- This half of a toy's gearbox case holds the motor and sets the gear centres.
- Datum: crank axis. X back, Y up, Z toward the left half, which meets it at Z 0 and brings the part of the front wall that shows below the torso, and the keel's blade below Y -14.5; mm.
- Motor: 6 across, 12 long, at (-6.38, 7.66), Z -7.2 to 4.8. Leads leave its rear end and go up into the torso.
- Gears turn on 1.0 x 8 steel pins at (-5.91, 13.04), (0, 12) and (3.09, 6.34), starting at Z 4.5, 2.9 and 0.3.
- Crank journal: 7.4 across, Z -10.4 to -8.6.
- Leg: slides 2.2 each way along X outside Z -10.7, under Y -6.2; level slot 3.0 high at Y 9.6; key 8 x 1.55 at Z -7.4, up to Y -4.6.
- Feet come to 2.8 from Z 0 on both sides at Y -14.5. From Y -12.7 up stand the legs, 5 from Z 0, and before them round toes, 3 from it at their root and ending at Y -7.5; a keel fills the gap between.
- Screws, 1.7, join the halves at (-7.8, -0.9) and (7, 13.9), where the left half's bosses, 3.1 across at the end, reach 0.6 into this one.
- Torso grooves 1.2 high at Y 9.3, X -12 and 10.3.
- 200,000 a year.

Small gears tolerate little error in their centres, so one moulding sets the motor and all three gear pins. The pins press into 0.99 mm bores, 1.75 to 3 mm deep, in posts that also space the gears with 0.1 mm of play. The motor's cradle is in the same piece.

The cradle grips the can in a 5.9 mm bore over its last 2.8 mm. Nearer the mouth the bore opens out between three ribs, which lets the motor start easily and still holds it straight. A slot in the cradle and a notch in the roof let the leads out.

The case is ABS with 1.0 mm walls, open at the front where the left half closes it. The edges of that opening lean 3 degrees, so that core and cavity can shut there. Screw heads sit in 3.5 mm counterbores from outside. A 2.8 mm peg, a slotted floor and beads serve leg and torso.

The model, in build123d:

```python
"""Right hip. It is built with Z outward, away from the left half, and mirrored at the end to the brief's Z."""

import math
from functools import cache
from build123d import *

DRAFT = 0.6
SLOPE = math.tan(math.radians(DRAFT))
SHUT_OFF = 3  # the lean of edges along which a mould's halves shut on each other
WALL = 1.2  # the torso's floor, and the pad round the key's slot
THIN = 1.0  # inner walls and small pieces
PLAY = 0.1  # round what only lies in its seat
CRUSH = 0.1
RUNNING = 0.2  # on a diameter
LEAD_IN = 0.2
CLEAR_D = 1.9
COUNTERBORE_D = 3.5
BOSS_D, TUBE_D = 3.5, 5.3
SPIGOT, SCREW_SEAT = 0.6, 1.7  # past the parting: the boss's end and the screw's head
SHOULDER_HEIGHT = 56
TORSO_BOTTOM = -27.5
CRANK_HEIGHT = 21
HIP_HALF, HIP_FRONT, HIP_BREAK = 10.5, -11.9, -5.5
HIP_BACK, HIP_TOP_FRONT, HIP_TOP_BACK, HIP_FRONT_R, HIP_BACK_R = 10.2, 19.2, 17, 5.7, 3.2
KEEL_FRONT, KEEL_START, KEEL_BOTTOM, KEEL_R = -10.6, -6.6, -18.5, 1.2
KEEL_BACK, PLATE_T, BLADE_TOP, HIP_FLOOR = 8, 1.4, -14.5, -6.2
HIP_INSIDE_R = THIN / 2
KEEL_FLANK = [(-20, 0.6), (-16.5, 0.7), (-9, 3.2), (HIP_FLOOR - 0.1, 5), (HIP_FLOOR, 11.5)]  # (Y, Z): it fills the gap between the feet
BEAD_L, BEAD_H, BEAD_OUT = 6, 1.2, 1.1  # holds the case in the torso
BEAD_Y = SHOULDER_HEIGHT + TORSO_BOTTOM + WALL + BEAD_H / 2 - CRANK_HEIGHT
HIP_SCREWS = [(-7.8, -0.9), (7, 13.9)]
POST_D, POST_CORE_D = 3.1, 1.3
NOTCH_X, NOTCH_W, NOTCH_DEPTH = -3, 2, 1.4  # for the motor leads
LEAD_SLOT_W, LEAD_SLOT_ANGLE = 1.6, 20
MOTOR_D = 6
MOTOR_L = 12
MOTOR_FACE = 4.8
MOTOR_GRIP = 2.8
MODULE = 0.3
PINIONS, WHEELS = (9, 10, 9, 10), (27, 30, 34, 37)  # stage by stage, from the motor
WHEEL_W, WHEEL_Z = (1.2, 1.2, 1.2, 2.2), (6.6, 5, 3.4, 0.8)
OVERHANG = 0.3
END_PLAY = 0.1
THRUST_L = 0.2
SHAFT_GRIP = 0.99
SHAFT_L = 8
SECOND_RISE = 12
FIRST_GEAR_ANGLE, MOTOR_ANGLE = 170, 265  # from the second gear and from the first
THROW = 2.2
JOURNAL_D = 7.4
JOURNAL_PLAY = 0.1
LAND = 1.8
GUIDE_D, GUIDE_Y, GUIDE_END = 2.8, 9.6, 12  # a peg of the hip case, on which the leg hangs by its level slot
RUNNER_IN = 5.3
SLOT_SPARE = 0.25  # room at the ends of the slots
KEY_X, KEY_T, KEY_L, FLOOR_T = 7.4, 1.55, 8, 1.6  # the foot's key runs in the hip case's floor and keeps the leg on
ON_BASE = (Align.CENTER, Align.CENTER, Align.MIN)
UP = (0, 0, 1)
DOWN = (0, 0, -1)


def polar(length, angle, start=(0, 0)):
    return start[0] + length * math.cos(math.radians(angle)), start[1] + length * math.sin(math.radians(angle))


CENTRES = [MODULE * (pinion + wheel) / 2 for pinion, wheel in zip(PINIONS, WHEELS)]
SECOND_AT = (0, SECOND_RISE)
THIRD_RISE = (CENTRES[3] ** 2 - CENTRES[2] ** 2 + SECOND_RISE ** 2) / (2 * SECOND_RISE)
THIRD_AT = (math.sqrt(CENTRES[3] ** 2 - THIRD_RISE ** 2), THIRD_RISE)
FIRST_AT = polar(CENTRES[1], FIRST_GEAR_ANGLE, SECOND_AT)
MOTOR_AT = polar(CENTRES[0], MOTOR_ANGLE, FIRST_AT)
AXES = [MOTOR_AT, FIRST_AT, SECOND_AT, THIRD_AT, (0, 0)]
GEAR_SPANS = [(WHEEL_Z[k + 1] - OVERHANG - THRUST_L, WHEEL_Z[k] + WHEEL_W[k]) for k in range(3)]
SHAFT_STARTS = [min(sum(span) / 2 + SHAFT_L / 2, HIP_HALF - THIN - END_PLAY) - SHAFT_L for span in GEAR_SPANS]


def pegs(roots, way, d, length, draft=DRAFT, mode=Mode.ADD):
    """Round posts or holes, d across at their far end and wider by the draft at their roots."""
    with Locations(*[Plane(root, z_dir=way) for root in roots]):
        if draft:
            Cone(d / 2 + length * math.tan(math.radians(draft)), d / 2, length, align=ON_BASE, mode=mode)
        else:
            Cylinder(d / 2, length, align=ON_BASE, mode=mode)


def holes(mouths, way, d, depth):
    """Straight holes with a lead-in."""
    pegs(mouths, way, d, depth, 0, Mode.SUBTRACT)
    pegs(mouths, way, d, LEAD_IN, 40, Mode.SUBTRACT)


def blocks(roots, way, w, h, length, mode=Mode.ADD, draft=DRAFT):
    """Square ribs or pockets, w along X and h across at their far end, and wider by the draft at their roots."""
    more = 2 * length * math.tan(math.radians(draft))
    for root in roots:
        with BuildSketch(Plane(root, x_dir=(1, 0, 0), z_dir=way)) as face:
            Rectangle(w + more, h + more)
        extrude(face.sketch, amount=length, taper=draft, mode=mode)


def nearest(corners, x, y):
    return corners.sort_by_distance((x, y, 0))[0]


@cache
def hip_body(inset=0):
    """One solid half of the hip block with its keel."""
    with BuildPart() as body:
        with BuildSketch() as outline:
            Polygon((HIP_FRONT, HIP_BREAK), (KEEL_FRONT, KEEL_START), (KEEL_FRONT + 0.2, KEEL_BOTTOM), (KEEL_BACK, KEEL_BOTTOM),
                    (HIP_BACK, HIP_BREAK), (HIP_BACK, HIP_TOP_BACK), (HIP_FRONT, HIP_TOP_FRONT), align=None)
            offset(amount=-inset, kind=Kind.INTERSECTION)
            fillet(nearest(outline.vertices(), HIP_FRONT, HIP_TOP_FRONT), HIP_FRONT_R - inset)
            fillet(nearest(outline.vertices(), HIP_BACK, HIP_TOP_BACK), HIP_BACK_R - inset)
            fillet(outline.vertices().group_by(Axis.Y)[0], KEEL_R)
        extrude(amount=HIP_HALF - inset, taper=DRAFT)
        with BuildSketch(Plane.YZ):
            far = 2 * HIP_TOP_FRONT
            Polygon((KEEL_FLANK[0][0], -3), *KEEL_FLANK, (KEEL_FLANK[-1][0], far), (far, far), (far, -3), align=None)
            offset(amount=-inset, kind=Kind.INTERSECTION)
        extrude(amount=far, both=True, mode=Mode.INTERSECT)
    return body.part


def front_plate_room():
    """The hip's front below the torso and the keel's thin blade belong to the left half. This is their place, from the left side to the right.
    The edges that it leaves across the right half lean by the shut-off's angle."""
    far = 4 * HIP_TOP_FRONT
    corners = [(KEEL_FRONT + PLATE_T, BLADE_TOP), (-far / 2, BEAD_Y - BEAD_H / 2 - PLAY / 2), (HIP_FRONT + PLATE_T, HIP_BREAK + PLATE_T)]
    behind_keel, above, behind_plate = [(x + far / 2, y + far / 2, -HIP_HALF) for x, y in corners]
    with BuildPart() as room:
        Box(far - 2, far - 2, 2 * HIP_HALF)
        blocks([behind_keel, above, behind_plate], UP, far, far, 2 * HIP_HALF, Mode.SUBTRACT)
        middle = far + 2 * HIP_HALF * SLOPE
        blocks([behind_keel, above], UP, middle, middle, HIP_HALF, Mode.SUBTRACT, SHUT_OFF)
    return room.part


@cache
def hip_skin():
    with BuildPart() as skin:
        add(hip_body())
        fillet(skin.faces().sort_by(Axis.Z)[-1].edges(), 0.4)
    return skin.part


def key_slot(depth):
    """The slot through the hip case's floor in which a foot's key runs."""
    with BuildPart() as slot:
        with BuildSketch(Plane.XZ.offset(-HIP_FLOOR - FLOOR_T - PLAY)):
            with Locations((0, KEY_X)):
                RectangleRounded(KEY_L + 2 * (THROW + SLOT_SPARE), KEY_T + RUNNING, LEAD_IN)
        extrude(amount=depth)
    return slot.part


def lead_notch(height):
    """The way for the motor's leads through the roof."""
    with BuildPart() as notch:
        blocks([(NOTCH_X, HIP_TOP_FRONT - 2.4 + height / 2, 0)], UP, NOTCH_W, height, NOTCH_DEPTH, draft=SHUT_OFF)
    return notch.part


def hip_half(hollow, post_ends):
    """What both halves share: wall, guide peg, beads, the crank's bearing, the key's slot, and posts that space the gears."""
    lining = HIP_HALF - THIN
    with BuildPart() as half:
        add(hip_skin())
        pegs([(0, GUIDE_Y, HIP_HALF)], UP, GUIDE_D, GUIDE_END - HIP_HALF, 0)
        chamfer(half.edges().group_by(Axis.Z)[-1], LEAD_IN)
        blocks([(HIP_FRONT, BEAD_Y, 0), (HIP_BACK, BEAD_Y, 0)], UP, 2 * BEAD_OUT, BEAD_H - 0.15, BEAD_L)
        add(hollow, mode=Mode.SUBTRACT)
        side_wall = half.faces().filter_by(Plane.XY).sort_by_distance((0, 0, lining))[0]
        fillet([edge for edge in side_wall.edges() if edge.is_interior], HIP_INSIDE_R)
        blocks([(0, HIP_FLOOR + FLOOR_T - WALL / 2, lining)], DOWN, KEY_L + 2 * (THROW + SLOT_SPARE + THIN), WALL - PLAY, lining - RUNNER_IN)
        add(key_slot(2 * FLOOR_T), mode=Mode.SUBTRACT)
        pegs([(0, 0, lining)], DOWN, JOURNAL_D + 2 * THIN, LAND - THIN)
        for at, end in zip(AXES[1:], post_ends):
            pegs([(*at, lining)], DOWN, POST_D, lining - end)
        holes([(0, 0, HIP_HALF - LAND)], UP, JOURNAL_D + JOURNAL_PLAY, LAND)
    return half.part


lining, ends = HIP_HALF - THIN, [END_PLAY - span[0] for span in GEAR_SPANS]
motor_seat = MOTOR_L - MOTOR_FACE
with BuildPart() as half:
    add(hip_half([hip_body(THIN), front_plate_room().mirror(Plane.XY)], ends))
    with BuildPart():  # screw tubes, and the motor's cradle, tied to the first gear's post
        pegs([(*at, lining) for at in HIP_SCREWS], DOWN, TUBE_D, lining)
        pegs([(*MOTOR_AT, lining)], DOWN, MOTOR_D + 2 * THIN, lining)
        pegs([(*polar(MOTOR_D / 2 + THIN, MOTOR_ANGLE - 180, MOTOR_AT), lining)], DOWN, POST_D - 0.5, lining)
        add(hip_body(THIN / 2), mode=Mode.INTERSECT)
    with BuildPart(mode=Mode.SUBTRACT):  # the bore opens out between three ribs that grip the motor up to its mouth
        pegs([(*MOTOR_AT, 0)], UP, MOTOR_D + PLAY / 2, motor_seat - MOTOR_GRIP)
        with Locations(MOTOR_AT), PolarLocations(MOTOR_D / 2, 3, LEAD_SLOT_ANGLE + 60):
            Box(THIN, THIN, 2 * motor_seat, mode=Mode.SUBTRACT)
    pegs([(*MOTOR_AT, 0)], UP, MOTOR_D - CRUSH, motor_seat, 0, Mode.SUBTRACT)
    pegs([(*MOTOR_AT, 0)], UP, MOTOR_D, LEAD_IN, 40, Mode.SUBTRACT)
    pegs([(*MOTOR_AT, motor_seat)], UP, MOTOR_D - THIN, lining - motor_seat, mode=Mode.SUBTRACT)
    with BuildSketch():
        with Locations(polar(MOTOR_D / 2, LEAD_SLOT_ANGLE, MOTOR_AT)):
            Rectangle(MOTOR_D / 2, LEAD_SLOT_W + 0.2, rotation=LEAD_SLOT_ANGLE)
    extrude(amount=lining, taper=DRAFT, mode=Mode.SUBTRACT)
    add(lead_notch(3 * THIN), mode=Mode.SUBTRACT)
    pegs([(*at, HIP_HALF) for at in HIP_SCREWS], DOWN, COUNTERBORE_D, HIP_HALF - SCREW_SEAT, mode=Mode.SUBTRACT)
    pegs([(*at, 0) for at in HIP_SCREWS], UP, CLEAR_D, SCREW_SEAT, 0, Mode.SUBTRACT)
    pegs([(*at, 0) for at in HIP_SCREWS], UP, BOSS_D - 2 * LEAD_IN + PLAY, SPIGOT, 10, Mode.SUBTRACT)
    for k, start in enumerate(SHAFT_STARTS):
        holes([(*AXES[k + 1], ends[k])], UP, SHAFT_GRIP, -start - ends[k])
        pegs([(*AXES[k + 1], HIP_HALF)], DOWN, POST_CORE_D, HIP_HALF + start - THIN, mode=Mode.SUBTRACT)
    mirror(about=Plane.XY, mode=Mode.REPLACE)

result = half.part
```
